- Slides along a ground steel neck, 59.9 mm wide, and wraps it from below. It keeps a vibrating plate straight and stops it lifting.
- Sits in an aluminium block's pocket: 86 × 78 mm, 10.5 mm corner radii, 51 mm deep from the block's top, with a 0.5 mm shim on its floor.
- The plate lies on the block's top and must not press on this part.
- The neck's underside is to be met 40.12 mm below the block's top.
- One M6 countersunk screw, head 13.44 mm across, goes down into the middle of the pocket floor.
- Total side play 0.1 mm. Lift up to 12.7 kN.
- Oiled, 10 to 45 °C, short fast strokes. 50 a year.

Short strokes at high frequency leave little time for oil to get between the faces, so the material must also run nearly dry. Glass-filled PTFE does, and the filler limits creep. Fifty a year are milled from block.

The slot is 60 mm wide and 39.62 mm deep. The top sits 0.5 mm below the block's, which puts the slot's floor at 40.12 mm and keeps the plate off the PTFE. The floor takes 12.7 kN on about 4,450 mm², or 2.9 MPa.

PTFE grows more than metal. Outside it is 85.9 × 77.6 mm, 0.1 and 0.4 mm under the pocket. The two legs total 25.9 mm. PTFE swells by about 0.4% between 20 and 25 °C alone, and by about 0.65% up to 45 °C, so they thicken by up to 0.17 mm; the glass lessens this. That is more than the side play, but with the 0.1 mm in the pocket they have 0.2 mm of room, so a warm bearing doesn't seize.

The rest of the part fares worse. Below the slot it is solid right across, and swells there by up to 0.56 mm, and by 0.50 mm lengthwise. That is more than the room in the pocket, which then squeezes it. The 10.4 mm under the slot thickens by up to 0.07 mm, so at 45 °C the neck is met at 40.05 mm, not 40.12. From 20 to 10 °C PTFE shrinks by about 0.16%, which narrows the slot by 0.1 mm and takes up the side play. Both needs are thus missed away from 20 °C, and the part must change: an aluminium U of the same size, with 2 mm of the same PTFE bonded on as its running faces, keeps both within about 0.02 mm.

The countersink is 16 mm wide, which sinks the screw head 1.3 mm below the running face and leaves room for wear. The 11 mm corners clear the pocket's.

The model, in build123d:

```python
"""U bearing. z = 0 is its own top, 0.5 mm below the block's top."""

from build123d import *

DOWN = (Align.CENTER, Align.CENTER, Align.MAX)
CLEAR = {3: 3.4, 5: 5.5, 6: 6.6, 8: 9, 10: 11, 16: 17.5}  # clearance holes, ISO 273
RECESS_H = 40
SEAT_W = 86
SEAT_L = 78
GROWTH_W, GROWTH_L = 0.1, 0.4  # room in the pocket for the warm PTFE
BEARING_H, BEARING_R, BEARING_GAP, BEARING_SINK = 50, 11, 60, 16
BEARING_SUNK = 0.5  # below the top of the aluminium block
LIFT = 0.12
BEARING_W, BEARING_L = SEAT_W - GROWTH_W, SEAT_L - GROWTH_L
BEARING_DEPTH = RECESS_H + LIFT - BEARING_SUNK

with BuildPart() as bearing:
    with BuildSketch():
        RectangleRounded(BEARING_W, BEARING_L, BEARING_R)
    extrude(amount=-BEARING_H)
    Box(BEARING_GAP, BEARING_L, BEARING_DEPTH, align=DOWN, mode=Mode.SUBTRACT)
    with Locations((0, 0, -BEARING_DEPTH)):
        CounterSinkHole(CLEAR[6] / 2, BEARING_SINK / 2, counter_sink_angle=90)

result = bearing.part
```
